- Turns the disc of an oil valve by a quarter turn, from a spanner on top. Heights are from the bore's centre, in mm.
- Body, entered from above: blind hole Ø10 from -39 to -50; bore Ø12 from 39 to 56.7; counterbore Ø14 up to 59, where a copper ring (bore 12.2) closes it and sinks 0.15 when crushed.
- Gland: bore 12.15, from 60.5 to 68. Oil must be sealed in the body and again in the gland.
- Disc: already in place, its flat face 5 mm from the spindle's axis, 73.5 across. Two M4 x 14 screws at ±25, heads Ø7, need 4.5 mm of thread in it.
- Stop plate: 9.1 square hole, 6 thick, between 68.5 and 75; it must not lift off.
- Locking cap: 9.6 mm slot from 97.7, roof at 102.7.
- Loads: 70 N m between spanner and stop plate, 40 N m into the disc, 3,500 N across the disc.
- The disc's position must show from above. 4,000 a year.

The top square decides the steel. At 9 mm across it bears 460 MPa in shear under 70 N m, so I turn the spindle from 420 stainless, harden it to 46 HRC and grind it between centres.

The foot is 9.95 mm, just thin enough to slide past the disc's face 5 mm from the axis. Above it a milled flat runs from -36 to 37.5, just past the disc's top edge. Spot faces leave 9.5 mm under the screw heads, which gives the 4.5 mm of thread.

Three grooves, 9.1 mm in diameter, take 1.8 mm O-rings: two in the body at 19% squeeze, one in the gland at 15%. The 40 N m passes these grooves at 270 MPa.

A 13.8 mm collar, 2 mm thick, keeps 0.15 mm of end play under the crushed copper ring. The shoulder under the square carries the stop plate, and a circlip groove in the corners keeps it down. A 2 mm slot across the head lies in line with the disc. The centres are deeper than that slot, so they survive it.

The model, in OpenSCAD:

```openscad
// Spindle.

$fn = 96;

SIDE = 150;
TOP = SIDE / 2;
JOURNAL_D = 12;
FOOT_D = 10;  // as thick as a drill that reaches its hole from the top
FOOT_TOP = -36;
FOOT_END = -48;
PLAY = 0.05;  // comes off the journal and the foot
LEAD = 0.5;  // chamfer of the ends
CENTRE_PILOT = 1.6;  // grinding centres
CENTRE_D = 4.5;
CENTRE_DEPTH = 4.5;
FLAT = FOOT_D / 2;  // from the axis to the disc's seat; the foot passes the disc on its way in
FLAT_TOP = 37.5;
HEAD_AF = 9;  // square for the stop plate and a 9 mm spanner
HEAD_Z = 68.8;
HEAD_TOP = 102;
MARK_W = 2;  // slot in line with the disc, shows how it stands
MARK_DEPTH = 1;
STEM_GROOVE_D = 9.1;
STEM_GROOVE_W = 2.5;
STEM_GROOVES = [46, 52, 63.5];  // two rings in the body, one in the gland
THRUST_D = 13.8;
THRUST_T = 2;
THRUST_PLAY = 0.3;  // half of it goes as the seal is crushed
BOX_DEPTH = 16;
BOX_Z = TOP - BOX_DEPTH;
THRUST_Z = BOX_Z - THRUST_T - THRUST_PLAY;
STOP_T = 6;
STOP_PLAY = 0.1;
CLIP_GROOVE_D = 11.5;
CLIP_GROOVE_W = 1.1;
CLIP_Z = HEAD_Z + STOP_T + STOP_PLAY;
SCREW_HOLE = 4.3;
SCREW_SPAN = 50;
SPOT_D = 7.5;  // the heads' seats on the spindle
SPOT_Y = -4.5;
SCREWS = [-SCREW_SPAN / 2, SCREW_SPAN / 2];

foot = (FOOT_D - PLAY) / 2;
journal = (JOURNAL_D - PLAY) / 2;
eps = 0.01;

module profile() {
    difference() {
        union() {
            polygon([
                [0, FOOT_END], [foot - LEAD, FOOT_END], [foot, FOOT_END + LEAD], [foot, FOOT_TOP], [journal, FOOT_TOP],
                [journal, HEAD_TOP - LEAD], [journal - LEAD, HEAD_TOP], [0, HEAD_TOP]
            ]);
            translate([0, THRUST_Z])
                square([THRUST_D / 2, THRUST_T]);
        }
        for (z = STEM_GROOVES)
            translate([STEM_GROOVE_D / 2, z - STEM_GROOVE_W / 2])
                square([journal, STEM_GROOVE_W]);
        translate([CLIP_GROOVE_D / 2, CLIP_Z])
            square([journal, CLIP_GROOVE_W]);
    }
}

// 60 degree centre, down from the origin
module centre() {
    sink = CENTRE_D / 2 / tan(30);
    translate([0, 0, -CENTRE_DEPTH])
        cylinder(d = CENTRE_PILOT, h = CENTRE_DEPTH + eps);
    translate([0, 0, -sink])
        cylinder(r1 = 0, r2 = CENTRE_D / 2 + eps * tan(30), h = sink + eps);
}

module spindle() {
    difference() {
        rotate_extrude() profile();

        translate([0, 0, HEAD_TOP]) centre();
        translate([0, 0, FOOT_END]) mirror([0, 0, 1]) centre();

        // flat for the disc, and the position slot
        translate([-JOURNAL_D, FLAT, FOOT_TOP - eps])
            cube([2 * JOURNAL_D, journal, FLAT_TOP - FOOT_TOP + eps]);
        translate([-JOURNAL_D, -MARK_W / 2, HEAD_TOP - MARK_DEPTH])
            cube([2 * JOURNAL_D, MARK_W, 2 * MARK_DEPTH]);

        // square head
        translate([0, 0, HEAD_Z])
            linear_extrude(HEAD_TOP - HEAD_Z + eps)
                difference() {
                    circle(JOURNAL_D);
                    square(HEAD_AF, center = true);
                }

        // screws of the disc
        for (z = SCREWS) {
            translate([0, SPOT_Y, z])
                rotate([90, 0, 0])
                    cylinder(d = SPOT_D, h = journal);
            translate([0, 0, z])
                rotate([90, 0, 0])
                    cylinder(d = SCREW_HOLE, h = 2 * JOURNAL_D, center = true);
        }
    }
}

spindle();
```
